Each test socket on a portable electrical tester needs a metal contact for the crews' 4 mm plugs. There are seven in a tester, so 14,000 a year.

Depths are from the contact's mouth. The plug has a sprung pin, 4 mm across, which goes in 18 mm. An insulating body is moulded round the contact and ends at 19.2 mm. Down to 15.7 mm this body is only a tube, 6.0 mm across at the mouth and 6.3 mm at its foot, because the plug's sleeve slides over it. Deeper down the body is 10.8 mm across.

Behind the body, a wire is hooked on and soldered. The thickest is 0.75 mm² stranded. An earthed metal flange lies 27.3 mm from the mouth.

The contact carries up to 2 A, and no more than 105 V. A plug pushes on it with 30 N and must not shift it in the plastic. It is used outdoors, dry, at 0 to 40 °C, and is plugged many times.

This is a round part with a deep, accurate bore, so it is turned from brass C360, which cuts cleanly and solders well. Gold plating keeps the contact surface from tarnishing.

The bore is 4 mm wide and 18 mm deep to take the whole pin. It is plain, because the spring is in the plug. The outside is 4.8 mm: this leaves a 0.4 mm brass wall and still 0.6 mm of plastic round it at the mouth.

A collar 1.5 mm wide locks the contact in its body. It starts at 16.5 mm, below the thin tube, where there is plastic enough to surround it. At 6.35 mm it keeps the full size of the bar, so it needs no turning. The plug's 30 N spreads over its 13.6 mm² shoulder, only 2.2 MPa.

The tail is 2.5 mm thick with a 1.3 mm cross hole, which passes the 0.75 mm² wire. The hook holds the wire while it is soldered. The tail ends at 23.5 mm, 3.8 mm short of the earthed flange.

The part in OpenSCAD (millimetres):

```openscad
// Contact. Takes a 4 mm plug; its mouth is at z = 0. The wire is hooked through the eye of its tail.

$fn = 96;

PLUG_D = 4;
PLUG_DEEP = 18;
CONTACT_D = 4.8;
CONTACT_BAR = 6.35;
CONTACT_L = 20;
// keying collar, and a solder tail with an eye
COLLAR_AT = 16.5;
COLLAR_W = 1.5;
TAIL_D = 2.5;
TAIL_L = 3.5;
EYE_D = 1.3;
EYE_AT = 21.8;
eps = 0.01;

// A round piece from its (radius, z) outline.
module turned(profile) {
    rotate_extrude() polygon(profile);
}

module contact_blank() {
    r = CONTACT_D / 2;
    bar = CONTACT_BAR / 2;
    tail = TAIL_D / 2;
    collar = COLLAR_AT + COLLAR_W;
    end = CONTACT_L + TAIL_L;
    turned([[0, 0], [r, 0], [r, -COLLAR_AT], [bar, -COLLAR_AT], [bar, -collar], [r, -collar], [r, -CONTACT_L],
            [tail, -CONTACT_L], [tail, -end], [0, -end]]);
}

r = PLUG_D / 2;

difference() {
    contact_blank();
    turned([[0, eps], [r, eps], [r, -PLUG_DEEP], [0, -PLUG_DEEP - 0.6 * r]]);
    translate([0, 0, -EYE_AT])
        rotate([90, 0, 0])
            cylinder(d = EYE_D, h = TAIL_D + 2 * eps, center = true);
}
```
